- Makes a sheet-metal lid light-tight on a round detector housing. The lid is folded and never quite flat.
- Datum: the housing's axis and its rim, z 0.
- Housing: bore 77 mm, with a lead-in chamfer 1.2 mm deep and 0.6 wide.
- Lid: 2 mm aluminium, its underside on the rim. Its three screws are at radius 42, outside the bore.
- Seal: an O-ring of 74 mm bore and 2 mm cord.
- Leads inside the housing come up to z -6.
- The lid is taken off by hand for adjustments, a few times a year.
- The inside must stay black.
- Volume: 200 a year.

A seal on the rim would depend on the lid's flatness. I seal in the bore instead, with a plug under the lid that carries the O-ring. Then the lid can lie a few tenths off and no light gets past.

The plug is a solid aluminium disc, turned and anodised black, and glued to the lid by its whole upper face. Being solid, it also covers the lid's underside, which is plain aluminium, so the inside stays black. It is 76.9 mm across, 0.05 mm a side in the 77 mm bore, and weighs about 60 g.

Its height is 5 mm, which stays 1 mm above the leads. The groove is 2.7 mm wide and leaves 1.5 mm for the 2 mm cord, a squeeze of a quarter. Its root is 74 mm across, the ring's own bore, so the ring sits without slack. The groove is centred 2.5 mm below the rim, 1.3 mm past the end of the housing's chamfer, so the ring seals on the straight bore. A 0.3 mm chamfer on the lower edge helps the disc in.

The model, in FreeCAD:

```python
"""Lid spigot, the plug under the lid. The housing's axis is z, and its rim, the brief's z 0, lies at z 237.5 (CAN_TOP)."""

import FreeCAD as App
import Part
from FreeCAD import Vector

CAN_BORE = 77
CAN_TOP = 237.5
LID_SPIGOT_L = 5
LID_RING_Z = CAN_TOP - LID_SPIGOT_L / 2
GLANDS = {1.5: (1.15, 2), 2: (1.5, 2.7)}  # depth and width of an O-ring's groove, by its cord


def ring_groove(bore, cord, z):
    """The groove for an O-ring that seals against this bore."""
    depth, width = GLANDS[cord]
    base = Vector(0, 0, z - width / 2)
    return Part.makeCylinder(bore / 2, width, base).cut(Part.makeCylinder(bore / 2 - depth, width, base))


r, low = CAN_BORE / 2 - 0.05, CAN_TOP - LID_SPIGOT_L
spigot = Part.makeCylinder(r, LID_SPIGOT_L, Vector(0, 0, low))
spigot = spigot.makeChamfer(0.3, [e for e in spigot.Edges if e.CenterOfMass.z < low + 0.01])
spigot = spigot.cut(ring_groove(CAN_BORE, 2, LID_RING_Z))

result = spigot
Part.show(result)
```
